We need 40 caps a year to close the rear of an underwater drone's pressure tube, against 1.13 MPa of sea water at proof; the cap also takes 300 N of lifting pull and 0.03 MPa from inside. The tube is 150 mm outside, bored 143 mm for its first 17 mm and 141 mm from 20 to 38 mm deep, with two M4 lock screws entering along x from both sides, 10 mm in; the cap must leave through a 150.6 mm port. From the axis (x, y in mm), the outside takes M10 x 1.5 fittings in pairs 22 apart, 39 out on each diagonal, and at (±12, ±55) and (0, 18); an M16 x 1.5 socket at (0, −10); M4 posts at (±61, 0); and M3 anodes at (±56, −22), while inside, M4 screws at (±53, −13) hold brackets reaching 62.3 mm from the axis.

The cap must seal, carry fourteen fittings and still slide out through the port. I turn it from 6061-T6 bar, mill the ports and hard anodise it against sea water. The threads for the anodes and lock screws are masked and stay bare, because the film insulates and would cut the zinc off from the metal it protects.

The plate is 14 mm thick. Supported at the seals, a solid plate sees 1.24 × 1.13 × (70.5/14)² = 36 MPa. Even tripled at the holes, that stays well below yield, about 240 MPa. The small threads in the plate are blind, 10.5 mm deep, so they open no leak path.

The rim is 147.5 mm across and clears the port by 1.5 mm all round. Two grooves, 135.4 mm on their floors, squeeze 3.53 mm O-rings by about 20% in the 141 mm bore.

The spigot is hollow to leave room for brackets and wires. Its bore narrows from 129 to 126 mm under the lock screws, so their 6.6 mm holes still leave 1.8 mm of metal.

The model, in build123d:

```python
"""Rear cap."""

from build123d import *

ARM_ANGLE = 45
SEAL_D = 141
REGISTER_D = 143
REGISTER = 17
SEAL_PLAY = 0.2
SPIGOT = 36
GROOVES = (20, 27.5)
GROOVE_WIDTH = 4.8
GROOVE_D = 135.4
HULL_BORE = 126
REAR_LOCK_AT = 10
REAR_LOCK_DEPTH = 6.6
REAR_LOCKS = (180, 0)
CAP_D, CAP_THICK, CAP_BORE, CAP_HOLE_DEPTH = 147.5, 14, 129, 10.5  # cap and tray slide out as a drawer through the rear frame's port
GLAND_R = 39
GLAND_SIDE = 11
SWITCH_AT, SENSOR_AT, MODEM_AT, VENT_AT, SOCKET_AT = (-12, 55), (-12, -55), (12, -55), (0, 18), (0, -10)
COAX_SOCKET_AT = (12, 55)
ANODE_AT = (56, -22)
GUARD_POST_X = 61
BRACKET_X = 53
BRACKET_SCREW_Z = -13
UNDER_Z = (Align.CENTER, Align.CENTER, Align.MAX)


def section(points, plane=Plane.XZ):
    """A closed outline of straight lines; on Plane.XZ it is the (radius, z) section of a round piece."""
    with BuildSketch(plane) as sketch:
        with BuildLine():
            Polyline(*points, close=True)
        make_face()
    return sketch.sketch


def radial(angle, r, z):
    """A place at radius r and height z, with its Z axis pointing outward."""
    return Rot(0, 0, angle) * Pos(r, 0, z) * Rot(0, 90, 0)


def spigot_outline():
    """(radius, z) of a spigot from its end up to its shoulder at z = 0."""
    register, seal = (REGISTER_D - SEAL_PLAY) / 2, (SEAL_D - SEAL_PLAY) / 2
    glands = [p for z in GROOVES[::-1] for p in ((seal, -z - GROOVE_WIDTH), (GROOVE_D / 2, -z - GROOVE_WIDTH), (GROOVE_D / 2, -z), (seal, -z))]
    return [(seal - 0.7, -SPIGOT), (seal, 2 - SPIGOT), *glands, (seal, -REGISTER), (register, 1.5 - REGISTER), (register, 0)]


def blind_threads(places, d, drill, depth, thread):
    """Tapped holes as a cutter: the thread at its major diameter and the tap drill below it."""
    with BuildPart() as holes:
        with Locations(places):
            Cylinder(d / 2, 2 * thread)
            Cylinder(drill / 2, depth, align=UNDER_Z)
    return holes.part


def lock_places(angles, at):
    return [radial(a, (REGISTER_D - SEAL_PLAY) / 2, -at) for a in angles]


GLANDS = [Rot(0, 0, ARM_ANGLE + 90 * k) * Pos(GLAND_R, side) for k in range(4) for side in (-GLAND_SIDE, GLAND_SIDE)]
REAR_LOCK_THREAD = REAR_LOCK_DEPTH - 1.1
CAP_THREAD = CAP_HOLE_DEPTH - 1.5
ANODE_PLACES = [(s * ANODE_AT[0], ANODE_AT[1]) for s in (1, -1)]
CAP_PORTS = [*[tuple(gland.position)[:2] for gland in GLANDS], SWITCH_AT, COAX_SOCKET_AT, SENSOR_AT, MODEM_AT, VENT_AT]


def cap_bore():
    """(radius, z) from the mouth of the cup to its floor; the wall is thicker under the lock screws."""
    mouth, bore = CAP_BORE / 2, HULL_BORE / 2
    return [(mouth + 0.5, -SPIGOT), (mouth, 0.5 - SPIGOT), (mouth, -REGISTER), (bore, mouth - bore - REGISTER), (bore, 0)]


r = CAP_D / 2
with BuildPart() as cap:
    revolve(section([(0, 0), *cap_bore()[::-1], *spigot_outline(), (r - 0.3, 0), (r, 0.3), (r, CAP_THICK - 1), (r - 1, CAP_THICK), (0, CAP_THICK)]), Axis.Z)
    # M10 x 1.5 for thruster sockets, switch, antenna socket, sensor, modem and vent; M16 x 1.5 for the charge socket
    with Locations(CAP_PORTS):
        Hole(5)
    with Locations(SOCKET_AT):
        Hole(8)
    add(blind_threads([Pos(*p, CAP_THICK) for p in ANODE_PLACES], 3, 2.5, CAP_HOLE_DEPTH, CAP_THREAD), mode=Mode.SUBTRACT)
    add(blind_threads(lock_places(REAR_LOCKS, REAR_LOCK_AT), 4, 3.3, REAR_LOCK_DEPTH, REAR_LOCK_THREAD), mode=Mode.SUBTRACT)
    outside = [Pos(s * GUARD_POST_X, 0, CAP_THICK) for s in (1, -1)]
    inside = [Pos(s * BRACKET_X, BRACKET_SCREW_Z, 0) * Rot(180, 0, 0) for s in (1, -1)]
    add(blind_threads(outside + inside, 4, 3.3, CAP_HOLE_DEPTH, CAP_THREAD), mode=Mode.SUBTRACT)

result = cap.part
```
